This body of a pneumatic parallel gripper, 600 a year, guides two jaws that move 6 mm each and press with up to 167 N at 8 bar, 40 mm beyond their tops. From the middle of its foot face, x along the jaws: M4 seat threads lie at ±21.75, ±13.75, with 6 mm sleeves at y = −13.75; a bottom cover, 34.6 × 37, closes the bore with a plate up to 2 and a gasket squeezed to 0.8 mm on it, and its two cheeks beside the bore reach up to 6.3 (M3 at ±10, ±15.7); a piston with 644 mm² of face and an 8 mm rod rises 8 mm to 14.3; its wedge, 20 × 9.5, works from 18 up. The jaws, 35 mm long and 12 wide, 17.5 over three ribs a side at 26.4, 30.2 and 34, slide above 23 and top out at 39; a 21.5 × 31 × 2.5 cover lies at 36.3 (M3 at ±6.8, ±11.3), and 4 mm sensors stand at ±3.2, y = 16. Air enters through the bottom cover at ±14.7, y = −10.

The jaws' guides set the material. At 8 bar a finger's 167 N, about 49 mm above the ribs, makes 8.2 N m. Spread over a 35 mm jaw, that is a couple of about 350 N on thin ribs, which comes and goes with every grip. I use 7075-T6, milled on six sides, with the ribbed guide broached right through.

The bore is oval, 32 × 24 mm. A round one of equal area would be 28.6 mm across and leave no wall before the sensor slots; the oval leaves 2 mm.

Above it a reamed 8 mm hole guides the rod, with a seal groove at 16 mm, and a pocket lets the wedge sink. Half a millimetre of relief in the roof lets air behind the piston when it lies on its stop.

The guide part is 81 mm long, so an open jaw overhangs by only 1 mm. The feet are 52 mm. The seat's screws drop in from the top, into counterbores down to 22.5 mm. Cross-drilled ducts also end in plugged side ports.

The model, in build123d:

```python
"""Gripper housing."""

from dataclasses import dataclass
from math import radians, tan
from build123d import *

PITCH = {2.5: 0.45, 3: 0.5, 4: 0.7, 5: 0.8, 6: 1, 7: 1, 8: 1.25, 10: 1.5}  # ISO 261
SUNK_BY = 0.1  # countersunk heads lie this far below the face
DRILL_POINT = 140
EDGE = 0.3  # broken edge


@dataclass
class Holes:
    """A pattern of like holes, from their spots on a face along one way."""
    name: str
    spots: list
    way: tuple
    d: float  # of a tapped hole: the thread's major diameter
    depth: float
    thread: float = 0  # depth of the thread
    pitch: float = 0  # if not coarse
    counter: tuple = ()  # flat counterbore: diameter, depth
    sink: float = 0  # 90 degree countersink or lead-in: its diameter
    reamed: bool = False
    through: bool = False
    point: float = DRILL_POINT

    @property
    def lead(self):
        return self.pitch or PITCH[self.d]

    @property
    def core(self):
        return round(self.d - self.lead + 0.001, 2 if self.d <= 3 else 1) if self.thread else self.d

    def seats(self, below=None):
        """Where the screws stand: on the counterbore's floor, or so far below the face."""
        if below is None:
            below = self.counter[1] if self.counter else SUNK_BY if self.sink else 0
        return [Plane(Vector(spot) + Vector(self.way) * below, z_dir=-Vector(self.way)).location for spot in self.spots]


UP = (0, 0, 1)
DOWN = (0, 0, -1)
REARWARD = (0, 1, 0)


def four(x, y, z):
    """Corners of a rectangle; the first two lie on one side, so that sleeves there let a piece seat one way round only."""
    return [(x, -y, z), (-x, -y, z), (x, y, z), (-x, y, z)]


HALF_W = 18.5
FOOT_HALF = 26
GUIDE_HALF = 40.5
GRIP_H = 37.5
SHOULDER_Z = 16.3
CORNER_X, CORNER_Y, TOP_BEVEL = 5.7, 3, 2.3
MOUNT_X, MOUNT_Y, MOUNT_SEAT_Z, SIDE_MOUNT_Z = 21.75, 13.75, 22.5, 18
PORT_X, PORT_Z, CROSS_X, CROSS_Z = 15, 12.4, 13.5, 18.2
SENSOR_X, SENSOR_Y, SENSOR_TOP = 3.2, 16, 24
SLOT_Z, JAW_HALF, RIB_TIP, GUIDE_PLAY = 23, 6, 8.75, 0.1
JAW_RIBS = (26.4, 30.2, 34)
RIB_FLANK = 15
RIB_MEAN = 1.9
LID_X, LID_Y, LID_R, LID_T, LID_Z, LID_SCREW = 10.75, 15.5, 4, 2.5, 36.3, (6.8, 11.3)
WEDGE_X = 10
WEDGE_Z = 18
BORE_L, BORE_W, BORE_TOP, BORE_WALL, BORE_FOOT = 32, 24, 14.3, 1.3, 2.8
ROD_D = 8
ROD_SEAL_Z = 16
START_RELIEF = 0.5  # lets the air behind the piston while it lies on a stop
CYL_COVER_HALF, CYL_COVER_TOP = 17.3, 6.3
CYL_COVER_PLAY = 0.1
CYL_SCREW = (10, 15.7)
FEED_X = 14.7
FEED_Y = -10


def chamfered(corners):
    """The plain corners of an outline whose corners (x, y, size) are chamfered."""
    out = []
    for before, here, after in zip(corners[-1:] + corners[:-1], corners, corners[1:] + corners[:1]):
        if len(here) == 2:
            out.append(here)
        else:
            at = Vector(here[:2])
            out += [tuple(at + (Vector(other[:2]) - at).normalized() * here[2])[:2] for other in (before, after)]
    return out


def half_section(corners):
    """The sketch that a turned piece is revolved from."""
    with BuildSketch(Plane.XZ) as section:
        with BuildLine():
            Polyline(chamfered(corners), close=True)
        make_face()
    return section.sketch


def level(z):
    return Plane.XY.offset(z)


def facing_front(y):
    return Plane.XZ.offset(-y)


def outline(plane, corners):
    """A sketch whose corners (x, y, radius) are rounded."""
    with BuildSketch(plane) as shape:
        with BuildLine():
            Polyline([c[:2] for c in corners], close=True)
        make_face()
        for x, y, r in (c for c in corners if len(c) == 3):
            fillet(shape.vertices().sort_by_distance((x, y, 0))[0], r)
    return shape.sketch


def oblong(plane, x0, x1, y0, y1, r=0):
    return outline(plane, [(x, y, r) if r else (x, y) for x, y in ((x0, y0), (x1, y0), (x1, y1), (x0, y1))])


def slot(plane, a, b, width):
    with BuildSketch(plane) as shape:
        SlotCenterPoint(((a[0] + b[0]) / 2, (a[1] + b[1]) / 2), b[:2], width)
    return shape.sketch


def disc(plane, r, at=(0, 0), bore_r=0):
    with BuildSketch(plane) as shape:
        with Locations(at[:2]):
            Circle(r)
            if bore_r:
                Circle(bore_r, mode=Mode.SUBTRACT)
    return shape.sketch


def oval(z, grow=0):
    """The gripper's bore, grown all round."""
    reach = (BORE_L - BORE_W) / 2
    return slot(level(z), (-reach, 0), (reach, 0), BORE_W + 2 * grow)


def hole_form(h):
    """What drill, counterbore and tap take out of one hole."""
    top = h.counter[1] if h.counter else 0
    wall = [(h.counter[0] / 2, 0), (h.counter[0] / 2, top)] if h.counter else []
    wall += [(h.sink / 2, top), (h.d / 2, top + (h.sink - h.d) / 2)] if h.sink else [(h.d / 2, top)]
    if 0 < h.thread < h.depth:
        wall += [(h.d / 2, h.thread), (h.core / 2, h.thread)]
    r = wall[-1][0]
    point = 0 if h.through else r / tan(radians(h.point / 2))
    with BuildPart() as form:
        revolve(half_section(list(dict.fromkeys([(0, 0), *wall, (r, h.depth), (0, h.depth + point)]))), Axis.Z)
    return form.part


def holes(patterns):
    """The solids to subtract for these patterns."""
    forms = []
    for h in patterns:
        form = hole_form(h)
        forms += [Plane(spot, z_dir=h.way).location * form for spot in h.spots]
    return forms


def seat(name, spots, way, d, depth):
    """A flat-bottomed recess."""
    return Holes(name, spots, way, 0, depth, counter=(d, depth))


def rib_half(y, play=0):
    """Half the thickness of a guide rib at y from the middle."""
    return RIB_MEAN / 2 - play + ((JAW_HALF + RIB_TIP) / 2 - y) * tan(radians(RIB_FLANK))


def guide_section(half, tip, foot, top, play=0):
    right = [(half, foot)]
    for z in JAW_RIBS:
        right += [(half, z - rib_half(half, play)), (tip, z - rib_half(tip, play)), (tip, z + rib_half(tip, play)), (half, z + rib_half(half, play))]
    right.append((half, top))
    return right + [(-y, z) for y, z in right[::-1]]


GUIDE_SECTION = guide_section(JAW_HALF + GUIDE_PLAY, RIB_TIP + GUIDE_PLAY, SLOT_Z, GRIP_H + 1)


def both_sides(name, spots, d, depth, **more):
    return [Holes(name, [(x, s * HALF_W, z) for x, z in spots], (0, -s, 0), d, depth, **more) for s in (1, -1)]


SIDE_PORTS = both_sides("side ports", [(-PORT_X, PORT_Z), (PORT_X, PORT_Z)], 5, 8.7, thread=6.5)
PURGE_PORTS = both_sides("purge port", [(0, JAW_RIBS[1])], 4, 7, thread=5)
CROSS_PORTS = both_sides("cross duct plug", [(CROSS_X, CROSS_Z)], 3, 5.5, thread=4)
GRIPPER_MOUNTS = Holes("mounting screws", four(MOUNT_X, MOUNT_Y, GRIP_H), DOWN, 4.5, GRIP_H, counter=(7.5, GRIP_H - MOUNT_SEAT_Z), through=True)
SENSOR_STOP = Holes("sensor stop", [(-SENSOR_X, HALF_W, SENSOR_TOP)], (0, -1, 0), 2.5, 9, thread=8, counter=(5.5, 3.2))
GRIPPER_HOLES = [
    GRIPPER_MOUNTS, *SIDE_PORTS, *PURGE_PORTS, *CROSS_PORTS, SENSOR_STOP,
    *both_sides("side mounting holes", [(-MOUNT_X, SIDE_MOUNT_Z), (MOUNT_X, SIDE_MOUNT_Z)], 4.2, HALF_W, counter=(7.5, 2), through=True),
    Holes("cross duct", [(CROSS_X, -HALF_W, CROSS_Z)], REARWARD, 2.5, 2 * HALF_W, through=True), *both_sides("purge duct", [(0, JAW_RIBS[1])], 1, 10.2),
    *[Holes("attachment threads", [(s * GUIDE_HALF, y, 24.7) for y in (-11.4, 11.4)], (-s, 0, 0), 2.5, 6.5, thread=5) for s in (1, -1)],
    Holes("centre cover threads", four(*LID_SCREW, LID_Z), DOWN, 3, 8, thread=6.5),
    Holes("cylinder cover threads", four(*CYL_SCREW, CYL_COVER_TOP), UP, 3, 7.5, thread=6),
    Holes("sensor slots", [(x, SENSOR_Y, CYL_COVER_TOP) for x in (-SENSOR_X, SENSOR_X)], UP, 4, 14.5),
    Holes("opening feed", [(-FEED_X, y, BORE_FOOT) for y in (FEED_Y, -FEED_Y)], UP, 2, PORT_Z - BORE_FOOT),
    Holes("closing feed", [(FEED_X, y, BORE_FOOT) for y in (FEED_Y, -FEED_Y)], UP, 2, CROSS_Z + 0.8 - BORE_FOOT),
    Holes("closing duct", [(12.8, 0, BORE_TOP)], UP, 2, CROSS_Z - BORE_TOP),
    Holes("rod guide", [(0, 0, BORE_TOP)], UP, ROD_D, 4, reamed=True, through=True),
    seat("sleeve seats", four(MOUNT_X, MOUNT_Y, 0)[:2], UP, 6, 2)]
ROD_GROOVE_D, ROD_GROOVE_W = 9.6, 1.3
RECESS_HALF = CYL_COVER_HALF + CYL_COVER_PLAY
GASKET_EDGE = [(CYL_COVER_HALF, 12.2), (9.5, 12.2), (6.5, BORE_W / 2 + BORE_WALL)]  # a quarter of the face round the bore's mouth


def cover_cheek(z, side, play=0):
    """One of the cylinder cover's two cheeks, which it is screwed down on; with play, its open recess in the housing."""
    (x, y), *bends = [(x, y + CYL_COVER_PLAY - play) for x, y in GASKET_EDGE]
    right = [(x + play, HALF_W + 4, 2.2) if play else (x, HALF_W), (x + play, y, 2.2 + play), *[(*p, 3.2) for p in bends]]
    return outline(level(z), [(s * side * c[0], side * c[1], *c[2:]) for s in (1, -1) for c in right[::s]])


def gripper_outline(z):
    quarter = [(GUIDE_HALF, HALF_W - CORNER_Y), (GUIDE_HALF - CORNER_X, HALF_W)]
    half = quarter + [(-x, y) for x, y in quarter[::-1]]
    return outline(level(z), half + [(-x, -y) for x, y in half])


def centre_cover_outline(z, grow=0):
    return oblong(level(z), -LID_X - grow, LID_X + grow, -LID_Y - grow, LID_Y + grow, LID_R + grow)


def wedge_pocket():
    return oblong(level(WEDGE_Z - 0.2), -WEDGE_X - 1, WEDGE_X + 1, -5.8, 5.8, 2.7)


def roof_relief():
    return slot(level(BORE_TOP + START_RELIEF), (12, -3), (12, 3), 6)


def sensor_slits():
    return [slot(facing_front(SENSOR_Y), (x, -2), (x, SENSOR_TOP), 3) for x in (-SENSOR_X, SENSOR_X)]


with BuildPart() as part:
    extrude(oblong(Plane.XY, -GUIDE_HALF, GUIDE_HALF, -HALF_W, HALF_W), GRIP_H, dir=UP)
    chamfer(part.edges().filter_by(Axis.X).group_by(Axis.Z)[-1], TOP_BEVEL)
    extrude(gripper_outline(0), GRIP_H, dir=UP, mode=Mode.INTERSECT)
    for s in (-1, 1):
        extrude(oblong(Plane.XY, s * FOOT_HALF, s * GUIDE_HALF, -HALF_W, HALF_W), SHOULDER_Z, dir=UP, mode=Mode.SUBTRACT)
    extrude(oblong(Plane.XY, -RECESS_HALF, RECESS_HALF, -HALF_W, HALF_W), BORE_FOOT, dir=UP, mode=Mode.SUBTRACT)
    for side in (1, -1):
        extrude(cover_cheek(0, side, CYL_COVER_PLAY), CYL_COVER_TOP, dir=UP, mode=Mode.SUBTRACT)
    extrude(oval(0), BORE_TOP, mode=Mode.SUBTRACT)
    chamfer(part.faces().filter_by(Plane.XY).group_by(Axis.Z)[1][0].inner_wires()[0].edges(), EDGE)
    extrude(outline(Plane.YZ, GUIDE_SECTION), GUIDE_HALF, both=True, mode=Mode.SUBTRACT)
    extrude(roof_relief(), START_RELIEF, dir=DOWN, mode=Mode.SUBTRACT)
    extrude(wedge_pocket(), 6, dir=UP, mode=Mode.SUBTRACT)
    extrude(centre_cover_outline(LID_Z, 0.2), LID_T, dir=UP, mode=Mode.SUBTRACT)
    extrude(disc(level(ROD_SEAL_Z), ROD_GROOVE_D / 2), ROD_GROOVE_W / 2, both=True, mode=Mode.SUBTRACT)
    for slit in sensor_slits():
        extrude(slit, 3, dir=REARWARD, mode=Mode.SUBTRACT)
    add(holes(GRIPPER_HOLES), mode=Mode.SUBTRACT)

result = part.part
```
